- Encloses the motor of a telescoping hexapod leg and carries the leg's thrust past it.
- Datum: the upper end face, on which the drive unit's 28.5 mm collar rests.
- The drive slides in from above. Its body is 25.97 mm round for the first 12 mm below the datum. Below that hang a 22 mm motor and a 25 mm circuit board, down to 83 mm, with wires beside them.
- A 2 mm pin points out of the drive, 1.5 mm below the datum, to a radius of 14.1 mm. It stops the drive turning.
- Lower neighbour: a 35 mm foot, its shoulder 86 mm below the datum, with a male M32 × 1 thread 9 mm tall.
- Upper neighbour: a 35 mm sleeve with a female M30 × 1 thread, reaching to 11.6 mm below the datum. The thread ends 7 mm below the datum; from there down the sleeve's bore is a plain 30.2 mm. Two set screws lock it, 9 mm below the datum.
- Thrust: 300 N, 500 N peak, either way.
- 720 yearly, for clean rooms.

This is a tube with a thread at each end, so it is turned from 6061-T6 bar and nickel plated for clean rooms.

The outside follows the 35 mm neighbours. The main bore is 31 mm, which leaves a 2 mm wall and 4.5 mm beside the motor for wires. At the top it narrows to a neck with a 26 H7 bore, 15 mm long, which centres the drive. The neck's end face carries the collar.

Outside, the neck has 5.8 mm of M30 × 1 thread. Below this lie a relief groove and a plain 30 mm land, so the set screws bear on the land and not on the thread. The groove leaves the thinnest wall, 1.2 mm. Its section is π/4 × (28.4² − 26²) = 103 mm², so 500 N makes 5 MPa.

A notch in the neck, 2.1 mm wide and 3 mm deep, takes the drive's pin from above. It is the only milled feature.

The part in build123d (millimetres):

```python
"""Motor housing. z = 0 is the lower end face; the datum, the upper end face, lies at z = 86."""

import math
from build123d import *

EDGE = 0.3  # broken edges
STRUT_D = 35
FOOT_THREAD = (32, 1)
FOOT_SPIGOT = 9
HOUSING_L = 74
HOUSING_BORE, NECK_THREAD, NECK_L, NECK_GROOVE = 31, (30, 1), 12, 28.4
NECK_LAND, NECK_RELIEF = HOUSING_L + 4.2, HOUSING_L + 6.2  # ends of the set screws' land and of the thread's relief
SEAT_D = 26
NOTCH = (2.1, 3)
DOWN = (Align.CENTER, Align.CENTER, Align.MAX)
CUT = Mode.SUBTRACT


def outline(corners):
    """A face through corners (x, y) or (x, y, size): a positive size chamfers the corner, a negative one rounds it."""
    points, cuts = [Vector(*c[:2]) for c in corners], []
    for k, (p, corner) in enumerate(zip(points, corners)):
        back, ahead = ((points[j % len(points)] - p).normalized() for j in (k - 1, k + 1))
        size, half = corner[2] if len(corner) > 2 else 0, math.radians(back.get_angle(ahead)) / 2
        leg = size if size >= 0 else -size / math.tan(half)
        crest = p + (back + ahead).normalized() * (size - size / math.sin(half)) if size < 0 else None
        cuts.append((p + back * leg, crest, p + ahead * leg))
    edges = []
    for (start, crest, end), following in zip(cuts, cuts[1:] + cuts[:1]):
        if crest is not None:
            edges.append(Edge.make_three_point_arc(start, crest, end))
        elif start != end:
            edges.append(Edge.make_line(start, end))
        if end != following[0]:
            edges.append(Edge.make_line(end, following[0]))
    face = Face(Wire(edges))
    return face if face.normal_at().Z > 0 else -face


def half_section(profile):
    """What is revolved about Z; the profile's corners are (diameter, z) or (diameter, z, size)."""
    return Plane.XZ * outline([(d / 2, *rest) for d, *rest in profile])


HOUSING = [(FOOT_THREAD[0], 0), (STRUT_D, 0, EDGE), (STRUT_D, HOUSING_L, EDGE), (NECK_THREAD[0], HOUSING_L), (NECK_THREAD[0], NECK_LAND), (NECK_GROOVE, NECK_LAND),
           (NECK_GROOVE, NECK_RELIEF), (NECK_THREAD[0], NECK_RELIEF), (NECK_THREAD[0], HOUSING_L + NECK_L, 0.7), (SEAT_D, HOUSING_L + NECK_L, EDGE), (SEAT_D, HOUSING_L - 3),
           (HOUSING_BORE, HOUSING_L - 3), (HOUSING_BORE, FOOT_SPIGOT + 2), (FOOT_THREAD[0], FOOT_SPIGOT + 2)]

with BuildPart() as housing:
    revolve(half_section(HOUSING), Axis.Z)
    with Locations((-SEAT_D / 2, 0, HOUSING_L + NECK_L)):
        Box(SEAT_D / 2, *NOTCH, align=DOWN, mode=CUT)

result = housing.part
```
